- Floor under a small-ball magazine, on top of a tilting launcher. Balls of 17 mm leave through it one by one.
- Datum: the launcher's centreline (x) and tilt axis (y, to the rear).
- Below: four posts with M3 threads at (±52, −25) and (±91, 55).
- Below: the launcher's inlet, open from y 14 to 56 and x ±9.5.
- Below, hanging from it: a feeder motor at (26, 35), with a Ø9.8 boss and three M3 threads on Ø18, the first toward +x. Stall torque 1.8 N m.
- Above: the motor's rotor drives balls round at radius 26 mm, at up to 75 rpm.
- Above: the magazine, x ±85, y −37 to 74, rear corners cut by 18 mm. Its M3 feet are at (±98, ±25) and reach x ±106.
- Weight here loads the tilt drive. Two a year.

The outlet's length is what makes this plate work. At 75 rpm a ball moves at 0.2 m/s. Over a round 21 mm hole it would have 4 mm of travel, or 0.02 s, and fall only 2 mm before the far edge caught it. So the outlet is a slot, 42 x 21 mm, as long as the inlet below. It gives about 22 mm of travel along the ball's curved path, or 0.1 s, time enough to drop through.

For weight I take 2 mm phenolic laminate: about 65 g, against 130 g in aluminium. A stalled motor puts 1.8 N m / (3 x 9 mm) = 67 N on each screw, or 11 MPa on the edge of its hole, which the laminate bears.

The outline is 224 mm wide, to support the magazine's feet, and follows its length and cut corners. The router cuts it in one setting, with Ø3.4 holes for all the M3 screws and a Ø10 hole that centres the motor's boss.

The model, in OpenSCAD:

```openscad
// Roof. Its outlet is a slot, so that a ball has the time to drop while the rotor drives it on.

$fn = 96;

SIDES = [1, -1];

CLEAR_3 = 3.4;
SMALL_BORE = 18;
ROOF_T = 2;
ROOF_X = 112;
ROOF_POSTS = concat(grid(both(52), [-25]), grid(both(91), [55]));
MAGAZINE_Y = [-37, 74];
MAGAZINE_CORNER = 18;
MAGAZINE_SCREWS = grid(both(98), [-25, 25]);
SMALL_CIRCLE = 26;
CHUTE_Y = 35;
CHUTE_ENDS = [CHUTE_Y - 11, CHUTE_Y + 11];
OUTLET_W = 21;
SMALL_FEED_AT = [SMALL_CIRCLE, CHUTE_Y];
SMALL_DRIVE_SCREWS = circle_of(18, 3);

function circle_of(d, count, start = 0, centre = [0, 0]) =
    [for (k = [0 : count - 1]) let (a = start + 360 * k / count) centre + d / 2 * [cos(a), sin(a)]];

function grid(xs, ys) = [for (x = xs, y = ys) [x, y]];

function both(size) = [for (side = SIDES) side * size];

function around(centre, spots) = [for (spot = spots) centre + spot];

function symmetric(half) =
    concat(half, [for (i = [len(half) - 1 : -1 : 0]) [-half[i][0], half[i][1]]]);

module holes(spots, d) {
    for (spot = spots)
        translate(spot)
            circle(d = d);
}

module outline(corners, radius) {
    offset(r = radius)
        offset(delta = -radius)
            polygon(corners);
}

module slot(length, width) {
    hull()
        for (side = SIDES)
            translate([0, side * (length - width) / 2])
                circle(d = width);
}

front = MAGAZINE_Y[0];
rear = MAGAZINE_Y[1];
corners = symmetric([[ROOF_X, front], [ROOF_X, rear - MAGAZINE_CORNER], [ROOF_X - MAGAZINE_CORNER, rear]]);

module roof() {
    linear_extrude(height = ROOF_T)
        difference() {
            outline(corners, 4);
            holes(concat(ROOF_POSTS, MAGAZINE_SCREWS, around(SMALL_FEED_AT, SMALL_DRIVE_SCREWS)), CLEAR_3);
            holes([SMALL_FEED_AT], 10);
            translate([0.5, CHUTE_Y])
                slot(CHUTE_ENDS[1] - CHUTE_ENDS[0] + SMALL_BORE + 2, OUTLET_W);
        }
}

roof();
```
